- Body of a pneumatic two-jaw gripper: holds cylinder, jaw guide and mounting; 4,000 a year, clean dry cells.
- Datum: base centre; X jaw travel, Z up; room 135×50×65 mm.
- Jaws: 18 wide, 25.4 over three ribs a side at Z 34, 40.5 and 47, flanks 15°, 1.8 thick at the tips; 101 N m each.
- Wedge: tongues 4.94 thick, 30.6 across, sliding upright at X 0; hooks 14 wide, out to X ±22 and down to Z 28.5; side load 1.3 kN.
- Piston: 48.5×35.5 oblong, corners 14.75, between Z 5.6 and 26; rod 11.94, sealed by an 11.5×1.5 O-ring; 8 bar.
- Covers: below, 54.4×49.6, M4 at (±16.9, ±21.4); above, 33×46×0.91, M3 at (±11.5, ±18.5).
- Adapter: M6 or, from above, M5 on 66×38; M6 through the side at X ±33, Z 25; 10 mm sleeves.
- Air: G1/8 in the +Y face at X ±24.7, Z 14.8; the lower cover, with its gasket, leads the air of port A (-X) under the piston and shuts the mouth of port B's gallery.
- Switches: 4 mm round at X ±3, both long faces; M8 upright at X ±46.2, brackets under Z 24.

Pressure, sliding fits and holes from every side meet in one light body, so I mill it from 7075 plate. Casting pores could leak, and an extruded guide would need broaching anyway.

- The cylinder is 49 × 36 with 15 corners, 0.25 clear of the piston. The switch slots leave 2.8 of wall behind them.
- The guide is broached: an 18.4 channel with grooves 25.5 across. Hard anodising gives the steel jaws a wearing surface.
- Upright keyways 5 wide take the wedge's tongues.
- The rod runs in a 12 hole. A boss under the cylinder's roof lengthens it to 7.8, including the seal's groove.
- Above Z 24 the body is 120 long; below, only 81. The step makes room for the M8 switches and their brackets.
- Air galleries of 2.5 are drilled from the base cover's notch, beside the cylinder. The upper chamber is fed through a window undercut at the roof.
- Guide, keyways and rod hole have 0.3 lead-ins for assembly.

CAD program (CadQuery, mm):

```python
"""Housing."""

import math
import cadquery as cq

SIDES = (1, -1)
ON_FLOOR = (True, True, False)
PITCH = {2: 0.4, 2.5: 0.45, 3: 0.5, 4: 0.7, 5: 0.8, 6: 1}
LEAD_IN = 0.3
DRILL_POINT, TWIST_POINT = 140, 118
LENGTH, WIDTH, HEIGHT = 120, 50, 54
FOOT_LENGTH, STEP_Z, STEP_R = 81, 24, 0.8
END_BEVEL = 2.8
TOP_BEVEL, TOP_BEVEL_END, TOP_BEVEL_X = 0.5, 2.5, 15
NOTCH_LENGTH, NOTCH_Z = 55, 5.6
LABEL_X = -30.4
LABEL_Z = 42.2
LABEL_LENGTH = 43.4
LABEL_WIDTH = 11.4
LABEL_GAP, LABEL_RECESS = 0.25, 0.3
MOUNT_X, MOUNT_Y, MOUNT_THREAD, MOUNT_BORE = 33, 19, 6, 9
MOUNT_CORE, MOUNT_THREAD_DEPTH, MOUNT_BORE_Z = 5.1, 12.5, 19.2  # the core passes an M5 screw
CROSS_Z, CROSS_D, CROSS_BORE = 25, 6.6, 11
CROSS_BORE_DEPTH = 25
SEAT_D, SEAT_DEPTH = 10, 3
BASE_SEATS = [(-MOUNT_X, MOUNT_Y), (MOUNT_X, -MOUNT_Y)]
DUST_Y, DUST_Z, DUST_THREAD, DUST_DEPTH = 14.3, 31.5, 2.5, 5  # threads for the optional dust cover
FLOOR_Z, CHANNEL_WIDTH, GROOVE_SPAN = 31.5, 18.4, 25.5
RIB_Z, RIB_PITCH, RIB_COUNT, RIB_SPAN, RIB_TIP, FLANK_ANGLE = 34, 6.5, 3, GROOVE_SPAN - 0.1, 1.9, 15
RIB_R = 0.5
RIB_LEVELS = [RIB_Z + k * RIB_PITCH for k in range(RIB_COUNT)]
POCKET_X, POCKET_LENGTH, POCKET_WIDTH, POCKET_R, POCKET_DEPTH = 18.5, 10, 17, 3.5, 3.3
KEYWAY_WIDTH = 5
KEYWAY_SPAN = 36
BORE_LENGTH, BORE_WIDTH, BORE_R, ROOF_Z = 49, 36, 15, 26
BORE_LEAD, BORE_LEAD_ANGLE = 0.4, 30
BOSS_D, BOSS_Z = 16, 23.7  # a boss under the roof lengthens the rod guide
ROD_HOLE = 12
ROD_SEAL_Z = 29.3
ROD_GROOVE_D = 14.4
ROD_GROOVE = 2
PORT_X = 24.7
PORT_Z = 14.8
PORT_D = 9.728
PORT_DRILL = 8.8
PORT_MOUTH = 11
PORT_THREAD_DEPTH, PORT_DEPTH = 8.8, 10.2  # a bottoming tap leaves the 7.4 of full thread that R1/8 (ISO 7-1) asks
GALLERY_A, GALLERY_B, GALLERY_D = (-23, 16.5), (23.3, 14.9), 2.5  # galleries beside the cylinder, drilled from the notch
GALLERY_TOPS = {GALLERY_A: PORT_Z, GALLERY_B: ROOF_Z - 0.3}
WINDOW_X, WINDOW_Y, WINDOW_D, WINDOW_HEIGHT = 17.6, 10, 16, 1.5  # undercut from gallery B to the upper chamber, above the seal's path
PLUG_THREAD = 5
PLUG_DEPTH = 6.5
DIRECT_DEPTH, LINK_Y = 16.5, 19.7  # each direct port has a slanted link that crosses its main port's axis at LINK_Y
PURGE_Z, PURGE_DEPTH = 49.8, 10
COVER_SCREW_X = 16.9
COVER_SCREW_Y = 21.4
COVER_THREAD = 4
COVER_THREAD_DEPTH = 9
LID_LENGTH, LID_WIDTH, LID_R, LID_T, LID_GAP = 33, 46, 4, 0.91, 0.3
LID_SCREW_X = 11.5
LID_SCREW_Y = 18.5
LID_THREAD = 3
LID_THREAD_DEPTH = 8
LID_RELIEF = 5
C_SLOT_X, C_SLOT_Y, C_SLOT_D, C_SLOT_END = 3, 22.9, 4.2, 45.8
C_MOUTH, C_MOUTH_DEPTH = 3.2, 3.2
BRACKET_HEIGHT = 16.5
BRACKET_Z = STEP_Z - BRACKET_HEIGHT / 2
SENSOR_AXIS = 5.7
SENSOR_HOLE = 8.5
SENSOR_X = FOOT_LENGTH / 2 + SENSOR_AXIS
SENSOR_STOP_Z, SENSOR_WINDOW = FLOOR_Z - 0.5, 6.8  # a switch is pushed up to this shoulder, 0.8 from its cam
BRACKET_THREAD = 2.5
BRACKET_THREAD_DEPTH = 6.2
FIXING_SEAT, CLAMP_SEAT = (1.5, -7.4, 2.7), (4.6, 7.4, 8.7)  # the two screws of a sensor bracket: distance below its middle, place across it, and a depth in the bracket that is not used here


def corners(x, y):
    """The four places of a pattern that is symmetric both ways."""
    return [(x, y), (-x, y), (-x, -y), (x, -y)]


def tap_drill(thread):
    return round(thread - PITCH[thread], 2)


def drill_depth(thread, depth):
    """A blind thread is drilled two pitches deeper."""
    return depth + 2 * PITCH[thread]


def point_length(d, angle=DRILL_POINT):
    return d / 2 / math.tan(math.radians(angle / 2))


def oblong(offset=0):
    """The cylinder's outline, grown by offset."""
    return cq.Sketch().rect(BORE_LENGTH + 2 * offset, BORE_WIDTH + 2 * offset).vertices().fillet(BORE_R + offset)


def guide_outline(body, span, play, bottom, top):
    """The toothed section as (y, z), with each flank set back by play."""
    flank = math.radians(FLANK_ANGLE)
    root, tip = (RIB_TIP / 2 + (RIB_SPAN - w) / 2 * math.tan(flank) - play / math.cos(flank) for w in (body, span))
    half = [(body / 2, bottom)]
    for z in RIB_LEVELS:
        half += [(body / 2, z - root), (span / 2, z - tip), (span / 2, z + tip), (body / 2, z + root)]
    half.append((body / 2, top))
    return half + [(-y, z) for y, z in reversed(half)]


def facing(at, normal):
    """The place of a hole or screw on a face with this outward normal."""
    return cq.Location(cq.Plane(origin=at, xDir=(0, 0, 1) if normal[0] else (1, 0, 0), normal=normal))


def placed(tool, places):
    """Copies of a tool at these places."""
    return cq.Workplane("XY").newObject([tool.val().moved(place) for place in places])


def turned(outline):
    """A solid of revolution about Z from (r, z) points."""
    return cq.Workplane("XZ").polyline(outline).close().revolve(360, (0, 0, 0), (0, 1, 0))


def drilled(d, depth, angle=DRILL_POINT):
    return turned([(0, 0), (0, -depth - point_length(d, angle)), (d / 2, -depth), (d / 2, 0)])


def tapped(thread, depth, hole_depth=None, core=None):
    core, end = core or tap_drill(thread), hole_depth or drill_depth(thread, depth)
    return turned([(0, 0), (0, -end - point_length(core)), (core / 2, -end), (core / 2, -depth), (thread / 2, -depth), (thread / 2, 0)])


def countersunk(d):
    return turned([(0, 0), (0, -d / 2), (d / 2, 0)])


def seat(d, depth):
    """A flat-bottomed seat with a lead-in."""
    return turned([(0, 0), (0, -depth), (d / 2, -depth), (d / 2, -LEAD_IN), (d / 2 + LEAD_IN, 0)])


# Stepped block with the notch for the base cover
housing = (
    cq.Workplane("XY")
    .box(FOOT_LENGTH, WIDTH, STEP_Z, centered=ON_FLOOR)
    .union(cq.Workplane("XY", origin=(0, 0, STEP_Z)).box(LENGTH, WIDTH, HEIGHT - STEP_Z, centered=ON_FLOOR))
    .edges("|Y")
    .filter(lambda e: abs(e.Center().x) < LENGTH / 2 - 1 and e.Center().z > 1)
    .fillet(STEP_R)
    .cut(cq.Workplane("XY").box(NOTCH_LENGTH, WIDTH, NOTCH_Z, centered=ON_FLOOR))
    .edges("|Z and (<X or >X)")
    .chamfer(END_BEVEL)
)

# Top bevels, which deepen toward the ends
for side in SIDES:
    for end in SIDES:
        x, y = end * TOP_BEVEL_X, WIDTH / 2 - TOP_BEVEL
        bevel = cq.Wire.makePolygon(
            [
                cq.Vector(x, side * (y - END_BEVEL), HEIGHT + END_BEVEL),
                cq.Vector(x, side * (y + END_BEVEL), HEIGHT - END_BEVEL),
                cq.Vector(x, side * (y + END_BEVEL), HEIGHT + END_BEVEL),
            ],
            close=True,
        )
        run = cq.Vector(end * (LENGTH / 2 - TOP_BEVEL_X), 0, TOP_BEVEL - TOP_BEVEL_END)
        housing = housing.cut(cq.Workplane(obj=cq.Solid.extrudeLinear(bevel, [], cq.Vector(-x, 0, 0))))
        housing = housing.cut(cq.Workplane(obj=cq.Solid.extrudeLinear(bevel, [], run + run.normalized())))

# Toothed guide with its lead-ins, hook pockets and the recess for the wedge cover
guide = (
    cq.Workplane("YZ")
    .polyline(guide_outline(CHANNEL_WIDTH, GROOVE_SPAN, 0, FLOOR_Z, HEIGHT + 1))
    .close()
    .extrude(LENGTH / 2, both=True)
    .edges("|X")
    .filter(lambda e: RIB_Z - 1 < e.Center().z < HEIGHT)
    .fillet(RIB_R)
)
housing = (
    housing.cut(guide)
    .faces("<X or >X")
    .edges()
    .filter(lambda e: abs(e.Center().y) < GROOVE_SPAN / 2 + 1 and e.Center().z > STEP_Z + 1)
    .chamfer(LEAD_IN)
)
pockets = (
    cq.Workplane("XY", origin=(0, 0, FLOOR_Z))
    .rarray(2 * POCKET_X, 1, 2, 1)
    .rect(POCKET_LENGTH, POCKET_WIDTH)
    .extrude(-POCKET_DEPTH)
    .edges("|Z")
    .fillet(POCKET_R)
)
lid = (
    cq.Workplane("XY", origin=(0, 0, HEIGHT))
    .rect(LID_LENGTH + 2 * LID_GAP, LID_WIDTH + 2 * LID_GAP)
    .extrude(-LID_T)
    .edges("|Z")
    .fillet(LID_R + LID_GAP)
)
lid_screws = [facing((x, y, HEIGHT - LID_T), (0, 0, 1)) for x, y in corners(LID_SCREW_X, LID_SCREW_Y)]
housing = (
    housing.cut(pockets)
    .cut(lid)
    .cut(placed(tapped(LID_THREAD, LID_THREAD_DEPTH), lid_screws))
    .cut(placed(countersunk(LID_RELIEF), lid_screws))
)

# Keyways for the wedge's tongues
for grow, depth, taper in ((0, HEIGHT - LID_T - FLOOR_Z, 0), (2 * LEAD_IN, 2 * LEAD_IN, 45)):
    housing = housing.cut(
        cq.Workplane("XY", origin=(0, 0, HEIGHT - LID_T))
        .slot2D(KEYWAY_SPAN + grow, KEYWAY_WIDTH + grow, 90)
        .extrude(-depth, taper=taper)
    )

# Cylinder, rod guide and rod seal groove
notch = cq.Workplane("XY", origin=(0, 0, NOTCH_Z))
rod_ends = [facing((0, 0, FLOOR_Z), (0, 0, 1)), facing((0, 0, BOSS_Z), (0, 0, -1))]
housing = (
    housing.cut(notch.placeSketch(oblong()).extrude(ROOF_Z - NOTCH_Z))
    .cut(notch.placeSketch(oblong(BORE_LEAD)).extrude(1, taper=BORE_LEAD_ANGLE))
    .union(cq.Workplane("XY", origin=(0, 0, BOSS_Z)).circle(BOSS_D / 2).extrude(ROOF_Z - BOSS_Z))
    .cut(placed(seat(ROD_HOLE, (FLOOR_Z - BOSS_Z) / 2), rod_ends))
    .cut(cq.Workplane("XY", origin=(0, 0, ROD_SEAL_Z)).circle(ROD_GROOVE_D / 2).extrude(ROD_GROOVE / 2, both=True))
)

# Mounting holes
mounts = corners(MOUNT_X, MOUNT_Y)
housing = (
    housing.cut(
        placed(
            tapped(MOUNT_THREAD, MOUNT_THREAD_DEPTH, MOUNT_BORE_Z + 1, MOUNT_CORE),
            [facing((x, y, 0), (0, 0, -1)) for x, y in mounts],
        )
    )
    .cut(placed(seat(MOUNT_BORE, HEIGHT - MOUNT_BORE_Z), [facing((x, y, HEIGHT), (0, 0, 1)) for x, y in mounts]))
    .cut(
        cq.Workplane("XZ")
        .pushPoints([(end * MOUNT_X, CROSS_Z) for end in SIDES])
        .circle(CROSS_D / 2)
        .extrude(WIDTH, both=True)
    )
    .cut(
        placed(
            seat(CROSS_BORE, CROSS_BORE_DEPTH),
            [facing((end * MOUNT_X, WIDTH / 2, CROSS_Z), (0, 1, 0)) for end in SIDES],
        )
    )
    .cut(
        placed(
            seat(SEAT_D, SEAT_DEPTH),
            [facing((x, y, 0), (0, 0, -1)) for x, y in BASE_SEATS]
            + [facing((end * MOUNT_X, -WIDTH / 2, CROSS_Z), (0, -1, 0)) for end in SIDES],
        )
    )
)

# Ports and air passages
for end in SIDES:
    port = [facing((end * PORT_X, WIDTH / 2, PORT_Z), (0, 1, 0))]
    link = cq.Vector(end * (PORT_X - MOUNT_X), LINK_Y, 0)
    housing = (
        housing.cut(placed(drilled(PORT_DRILL, PORT_DEPTH, TWIST_POINT), port))
        .cut(placed(cq.Workplane("XY").circle(PORT_D / 2).extrude(-PORT_THREAD_DEPTH), port))
        .cut(placed(countersunk(PORT_MOUTH), port))
        .cut(placed(tapped(PLUG_THREAD, PLUG_DEPTH, DIRECT_DEPTH), [facing((end * MOUNT_X, 0, 0), (0, 0, -1))]))
        .cut(placed(drilled(GALLERY_D, link.Length), [facing((end * PORT_X, LINK_Y, PORT_Z), link.toTuple())]))
    )
for gallery, top in GALLERY_TOPS.items():
    housing = housing.cut(placed(drilled(GALLERY_D, top - NOTCH_Z), [facing((*gallery, NOTCH_Z), (0, 0, -1))]))
housing = (
    housing.cut(cq.Workplane("XY", origin=(WINDOW_X, WINDOW_Y, ROOF_Z)).circle(WINDOW_D / 2).extrude(-WINDOW_HEIGHT))
    .cut(
        placed(
            tapped(PLUG_THREAD, PLUG_DEPTH, PURGE_DEPTH),
            [facing((0, side * WIDTH / 2, PURGE_Z), (0, side, 0)) for side in SIDES],
        )
    )
    .cut(
        placed(
            tapped(COVER_THREAD, COVER_THREAD_DEPTH),
            [facing((x, y, NOTCH_Z), (0, 0, -1)) for x, y in corners(COVER_SCREW_X, COVER_SCREW_Y)],
        )
    )
)

# C-slots
housing = housing.cut(
    placed(
        drilled(C_SLOT_D, C_SLOT_END - NOTCH_Z),
        [facing((x, y, NOTCH_Z), (0, 0, -1)) for x, y in corners(C_SLOT_X, C_SLOT_Y)],
    )
)
for side in SIDES:
    for mouth, depth, taper in ((C_MOUTH, C_MOUTH_DEPTH, 0), (C_MOUTH + 2 * LEAD_IN, 2 * LEAD_IN, 45)):
        housing = housing.cut(
            cq.Workplane("XZ", origin=(0, side * WIDTH / 2, C_SLOT_END / 2))
            .rarray(2 * C_SLOT_X, 1, 2, 1)
            .slot2D(C_SLOT_END + mouth, mouth, 90)
            .extrude(side * depth, taper=taper)
        )

# Sensor holes, threads in the end faces, label recess
for end in SIDES:
    sensor = cq.Workplane("XY", origin=(end * SENSOR_X, 0, STEP_Z))
    housing = (
        housing.cut(sensor.circle(SENSOR_HOLE / 2).extrude(SENSOR_STOP_Z - STEP_Z))
        .cut(sensor.circle(SENSOR_WINDOW / 2).extrude(FLOOR_Z - STEP_Z))
        .cut(
            placed(
                tapped(BRACKET_THREAD, BRACKET_THREAD_DEPTH),
                [facing((end * FOOT_LENGTH / 2, end * y, BRACKET_Z - x), (end, 0, 0)) for x, y, z in (FIXING_SEAT, CLAMP_SEAT)],
            )
        )
        .cut(
            placed(
                tapped(DUST_THREAD, DUST_DEPTH),
                [facing((end * LENGTH / 2, side * DUST_Y, DUST_Z), (end, 0, 0)) for side in SIDES],
            )
        )
    )
housing = housing.cut(
    cq.Workplane("XZ", origin=(LABEL_X, WIDTH / 2, LABEL_Z))
    .slot2D(LABEL_LENGTH + 2 * LABEL_GAP, LABEL_WIDTH + 2 * LABEL_GAP)
    .extrude(LABEL_RECESS)
)

result = housing
```
